A suspension arm rocks by 2 degrees on this pin, under up to 5 kN. The pin itself must not turn.

Positions along the pin are from the inner lug's inboard face. Reamed 20 mm holes in two 8 mm steel lugs hold it, from 0 to 8 and from 72 to 80. Between them run two PTFE-lined bushes of 20 bore, at 10 to 30 and 50 to 70. Nearly all the load is on the first.

A standard axle holder, 20 wide and 5 thick, is screwed to the outer lug's outboard face. Its nearer edge passes 6 from the pin's axis. The vehicle's side cover is 95 from the datum; with it off, a fitter must be able to pull the pin outward after years in floor dust. 400 a year.

The bush's load stands 16 mm from the middle of the inner lug, which takes 3.9 kN of it. That bends the 20 mm pin with 62 Nm, or 79 MPa. Heat-treated 42CrMo4 is far stronger than this needs; its harder surface serves the bushes, which want a smooth one. So the pin is turned from heat-treated bar, then ground to 20 f7, which is 19.959 to 19.980. Once pressed in, the bushes may close to 19.99, and an h6 pin could bind in them.

It is 90 long: 80 through the lugs and 10 beyond for the holder. A flat-bottomed slot 6 wide and 4.2 deep takes the 5 mm holder, which bites 4 into the pin and stops both turning and sliding. The slot starts half a millimetre inside the lug's face, so the holder can lie flat on the lug. It is outside the bent length.

The outboard end has an M6 thread 18 deep, for a screw or slide hammer to draw the pin. Both ends have 1 mm chamfers, to find the bushes without cutting their lining.

The part in OpenSCAD (millimetres):

```openscad
// Pivot pin.

$fn = 96;

PIN_D = 20;
PIN_L = 90;
PIVOT_FLANGE = [30, 1.5];
PIVOT_PLAY = 0.5;
PIVOT_BOSS_L = 60;
PIVOT_LUG_T = 8;
KEEPER_L = 60;
KEEPER_W = 20;
KEEPER_T = 5;
KEEPER_BITE = 4;
KEEPER_SLOT = [20.4, 6];
FIT = 0.03;  // comes off the pin's diameter: 19.97, the middle of f7
PITCH = 1;  // M6
eps = 0.01;

KEEPER_AT = [0, KEEPER_BITE - (PIN_D + KEEPER_W) / 2];
LUGS_APART = PIVOT_BOSS_L + 2 * (PIVOT_FLANGE[1] + PIVOT_PLAY);
KEEPER_Z = LUGS_APART + 2 * PIVOT_LUG_T;
PIN_R = (PIN_D - FIT) / 2;
PIN_PROFILE = [[0, 0], [PIN_R - 1, 0], [PIN_R, 1], [PIN_R, PIN_L - 1], [PIN_R - 1, PIN_L], [0, PIN_L]];
END_THREAD = 18;

module hole(diameter, top, depth) {
    translate([0, 0, top - depth])
        cylinder(d = diameter, h = depth + eps);
}

// Tapped so deep, drilled three pitches deeper.
module blind_thread(size, pitch, top, depth) {
    hole(size, top, depth);
    hole(size - pitch, top, depth + 3 * pitch);
}

module slab(length, width, bottom, height, at = [0, 0]) {
    translate([at[0] - length / 2, at[1] - width / 2, bottom])
        cube([length, width, height]);
}

difference() {
    rotate_extrude() polygon(PIN_PROFILE);
    slab(KEEPER_L, KEEPER_SLOT[0], KEEPER_Z + (KEEPER_T - KEEPER_SLOT[1]) / 2, KEEPER_SLOT[1], at = KEEPER_AT);
    blind_thread(6, PITCH, PIN_L, END_THREAD);  // to draw it out
}
```
